- Sits between a servo and the spotlight it pans, 90° each way, on a robot's roof. It seats the lamp's yoke and shelters the servo's output from rain.
- Datum: the pan axis, at the top face of the servo's horn.
- Horn: 25 mm across, two M3 threads 8 mm either side of the axis.
- Yoke: a flat base 40 x 24 mm, with 3.4 mm holes on the same two points. It stands on top.
- Servo case: its top lies 5 mm below the datum. It reaches 15 mm forward, 50 mm back and 15 mm to each side.
- The servo's cradle ends 36 mm below the datum.
- Peak torque 5.8 N m; lamp and yoke weigh about 0.3 kg.
- 20 a year.

The torque passes through two small screws 16 mm apart: 5.8 / 0.016 = 363 N on each. In 2 mm sheet the hole's edge sees 363 / (3 x 2) = 60 MPa, which 5052-H32 takes with ease.

The plate is 50 mm wide and reaches 28 mm back and 32 mm forward. It gives the yoke's base full support and roofs over the output shaft.

At the front it bends down once into a lip that sheds water ahead of the servo. The lip's inner face is 30 mm from the axis, and the case's front corners swing at 21 mm, so it passes them at any angle. It ends 32 mm below the datum, 4 mm above the cradle.

The rear corners are rounded 12 mm. The lip also has a 12 mm hole, off centre. The arm is powder coated.

The model, in OpenSCAD:

```openscad
// Pan arm.

$fn = 96;

SHEET = 2;  // every inside bend radius is one thickness
CLEAR_M3 = 3.4;  // ISO 273
PAN_ARM_W = 50;
PAN_ARM_REACH = 32;
PAN_ARM_BACK = 28;
PAN_ARM_DROP = 32;
PAN_ARM_EYE = 12;
HORN_PITCH = 16;
CORNER_R = 12;
eps = 0.01;

function arc(c, r, from, to, steps = 24) =
    [for (i = [0 : steps]) let (a = from + (to - from) * i / steps) c + r * [cos(a), sin(a)]];

// The section of the bent sheet, running past the back edge by extra.
module strip(extra = 0) {
    bend = [PAN_ARM_REACH - 2 * SHEET, -SHEET];
    polygon(concat(
        [[PAN_ARM_REACH, -PAN_ARM_DROP]],
        arc(bend, 2 * SHEET, 0, 90),
        [[-PAN_ARM_BACK - extra, SHEET], [-PAN_ARM_BACK - extra, 0]],
        arc(bend, SHEET, 90, 0),
        [[PAN_ARM_REACH - SHEET, -PAN_ARM_DROP]]
    ));
}

// The outline from above, with the back corners rounded.
module outline() {
    hull() {
        for (side = [-1, 1])
            translate([-PAN_ARM_BACK + CORNER_R, side * (PAN_ARM_W / 2 - CORNER_R)])
                circle(r = CORNER_R);
        translate([0, -PAN_ARM_W / 2])
            square([PAN_ARM_REACH + 1, PAN_ARM_W]);
    }
}

difference() {
    intersection() {
        rotate([90, 0, 0])
            linear_extrude(height = PAN_ARM_W + 2, center = true)
                strip(extra = 1);
        translate([0, 0, -PAN_ARM_DROP - 1])
            linear_extrude(height = PAN_ARM_DROP + SHEET + 2)
                outline();
    }

    for (side = [-1, 1])
        translate([0, side * HORN_PITCH / 2, -eps])
            cylinder(d = CLEAR_M3, h = SHEET + 2 * eps);

    translate([PAN_ARM_REACH - SHEET - eps, PAN_ARM_EYE, -PAN_ARM_DROP / 2])
        rotate([0, 90, 0])
            cylinder(d = PAN_ARM_EYE, h = SHEET + 2 * eps);
}
```
